- Top cover of a steam steriliser's cabinet, round the neck of a hot vessel. Spilt water must run off outside.
- Datum: the centre of its top face.
- Cabinet walls: 500 × 520 mm outside, tops 1.2 mm below the datum. They are lifted into the cover from below, by 15 mm. The rear wall has M4 threads at 170 mm either side of centre, 9 mm down.
- Vessel: neck 418 mm in diameter just under the cover. A fixed flange above it is 446 mm across, and parts below reach 429 mm. The neck rises by about 1 mm when hot.
- A push-on sponge trim closes the gap to the neck. It grips a 1 mm edge, and reaches 8.7 mm from it when free.
- Two strips, 300 mm long, are fixed underneath to hold the side walls.
- Six clamp bolts of about 0.3 kg swing out onto it.
- Ethanol, steam. 600 a year.

The flange is wider than the neck and can't come off, so the cover has to go on from below, over everything that stands out of the vessel. That takes 429 mm, and I cut the hole to 432. It leaves 7 mm to the neck. The trim's 8.7 mm bulb is pressed in by nearly 2 mm there, and slides as the neck rises.

The sheet is 304, which needs no paint against ethanol and steam. It is 1 mm thick because the trim grips that edge. At the sides, 35 mm of sheet remains between hole and rim, close to the walls that carry it.

Four lips are bent down 15 mm. They reach 13.8 mm over the outside of the walls, so water drips clear of the joint all round, and the 15 mm lift of the walls is enough to pass them. Inside the lips there is 0.4 mm of play on each side. Two 4.5 mm holes in the rear lip take screws into the rear wall.

The four corners are closed. Lips that stop 2 mm short of each outer corner, where the bends end, leave a notch 2 mm square, right over the corner of the walls, where spilt water can creep in. So the lips meet at the corners and are TIG-welded there over the full 15 mm. The welds are ground flush and their sharp edges taken off, with no bead left inside, where the walls have only 0.4 mm of play.

CAD program (OpenSCAD, mm):

```openscad
// Deck.

$fn = 96;

CAB_W = 500;
CAB_D = 520;
DECK_Z = 855;
SHEET = 1;
DECK_LIP = 15;
DECK_PLAY = 0.4;
DECK_HOLE = 432;  // passes the vessel's legs and bosses
DECK_SCREW_X = 170;  // through the rear lip
DECK_SCREW_Z = 846;
eps = 0.01;

module rod(d, z0, z1) {
    translate([0, 0, z0])
        cylinder(d = d, h = z1 - z0);
}

// A rectangle below y = 0 with its two upper corners rounded.
module round_top(w, h, r) {
    hull() {
        for (s = [-1, 1])
            translate([s * (w / 2 - r), -r])
                circle(r);
        translate([-w / 2, -h])
            square([w, h / 2]);
    }
}

// A block below z = 0 with its four upper edges rounded.
module block(w, d, h, r) {
    intersection() {
        rotate([90, 0, 0])
            linear_extrude(2 * d, center = true)
                round_top(w, h, r);
        rotate([90, 0, 90])
            linear_extrude(2 * w, center = true)
                round_top(d, h, r);
    }
}

// Its outer face lies on z = 0; the four rims point down, bent with an inner radius of t.
// They meet at the corners, which are welded shut and ground flush.
module tray(w, d, h, t) {
    difference() {
        block(w, d, h, 2 * t);
        translate([0, 0, -t])
            block(w - 2 * t, d - 2 * t, h, t);
    }
}

DECK_W = CAB_W + 2 * (SHEET + DECK_PLAY);
DECK_D = CAB_D + 2 * (SHEET + DECK_PLAY);

// A piece's z points to the front, its y up.
module facing(x, y, z) {
    translate([x, y, z])
        rotate([90, 0, 0])
            children();
}

difference() {
    tray(DECK_W, DECK_D, DECK_LIP, SHEET);
    rod(DECK_HOLE, -SHEET - eps, eps, $fn = 360);
    for (s = [-1, 1])
        facing(s * DECK_SCREW_X, DECK_D / 2, DECK_SCREW_Z - DECK_Z)
            rod(4.5, -eps, SHEET + eps);
}
```
